Background: a robot's wrist swings ±110° on a hollow shaft. The shaft's lower bearing is bonded into an aluminium plate, and so far nothing else keeps the bearing in.

Needed, with depths measured down from the plate's lower face:
- Hold the bearing's outer ring (26 mm outside, 20.3 inside), which stands out to 0.5 mm, against 40 N.
- Clear the shaft's turning flange, 19.5 mm wide down to 2 mm, and its screw heads, which lie between 8.2 and 16 mm diameter down to 4 mm.
- Let a sleeved cable, up to 7 mm thick, enter the shaft on its axis and flex with the wrist without chafing.
- Fix to three M2 threads through the 6 mm plate, on a 32 mm circle at 25°, 145° and 265° from its long axis. The plate's end is a half-round of 42 mm diameter.
- Make 5 a year.

One ring can hold the bearing, cover the turning screws and guide the cable. I print it in PA12 and paint it, except for its seats.

Its upper face lies on the plate and is set back by 0.5 mm inside 26.6 mm diameter, so it meets plate and outer ring together. The cavity is 22 mm wide: 1.25 mm clear of the shaft's flange, and still bearing on the outer ring. Its floor lies 4.8 mm down, 0.8 mm below the screw heads.

The cable enters through an 8 mm hole with both edges rounded by 0.9 mm. That leaves 0.5 mm round a 7 mm sleeve and keeps it off the turning screw heads, which begin only 0.6 mm from the sleeve. A 13 mm hole leaves 3 mm, which is too much: a leaning cable chafes on the heads before it reaches the rounded edge.

Three M2 × 10 screws sit in counterbores with 4.8 mm of nylon under their heads and 5.2 mm of thread in the plate. At 40 N each carries about 13 N.

CAD program (FreeCAD, mm):

```python
"""Bottom cap, drawn where it sits on the forearm: the shaft's axis is at x = 150, y = 0, the plate's lower face at z = -29, and z points up."""

import math
import FreeCAD as App
import Part
from FreeCAD import Vector

Z = Vector(0, 0, 1)


def polar(radius, angle, centre=(0, 0)):
    return (centre[0] + radius * math.cos(math.radians(angle)), centre[1] + radius * math.sin(math.radians(angle)))


def bolt_circle(d, count, first=45, centre=(0, 0)):
    return [polar(d / 2, first + 360 * k / count, centre) for k in range(count)]


forearm = 150
bend_at = (forearm, 0)
lower_cheek_under = -29
lower_boss_under = -32
stub_length = 9.5
stub_at = 20
screw_length = 10
screw_seat = lower_boss_under - 1.8
screw_spots = bolt_circle(32, 3, 25, bend_at)
screw_head = 3.8  # ISO 4762
clearance = 2.4


def bore(d, start, end, spots):
    return [Part.makeCylinder(d / 2, abs(end - start), Vector(x, y, min(start, end))) for x, y in spots]


def turned(profile, spot=(0, 0)):
    """Revolves (diameter, height) corners about a vertical axis; a third number rounds that square corner."""
    points = [Vector(spot[0] + p[0] / 2, spot[1], p[1]) for p in profile]
    arcs, ends = [], []
    for k, corner in enumerate(points):
        if len(profile[k]) < 3:
            arcs.append(None)
            ends.append((corner, corner))
            continue
        radius = profile[k][2]
        before = (points[k - 1] - corner).normalize() * radius
        after = (points[(k + 1) % len(points)] - corner).normalize() * radius
        middle = corner + (before + after) * (1 - math.sqrt(0.5))
        arcs.append(Part.Arc(corner + before, middle, corner + after).toShape())
        ends.append((corner + before, corner + after))
    edges = []
    for k, arc in enumerate(arcs):
        if arc:
            edges.append(arc)
        edges.append(Part.LineSegment(ends[k][1], ends[(k + 1) % len(ends)][0]).toShape())
    section = Part.Face(Part.Wire(edges))
    return section.revolve(Vector(spot[0], spot[1], 0), Z, 360)


top, step, ring = lower_cheek_under, lower_boss_under, -stub_at - stub_length
cap = turned([(22, ring), (26.6, ring), (26.6, top), (42, top), (42, step, 1.5), (38.5, step), (38.5, step - 3.8, 1), (8, step - 3.8, 0.9),
              (8, step - 1.8, 0.9), (22, step - 1.8)], bend_at)

# Clearance holes with counterbores
holes = bore(clearance, screw_seat, screw_seat + screw_length, screw_spots)
holes += bore(screw_head + 0.5, screw_seat, screw_seat - 3, screw_spots)
for hole in holes:
    cap = cap.cut(hole)

result = cap
Part.show(result)
```
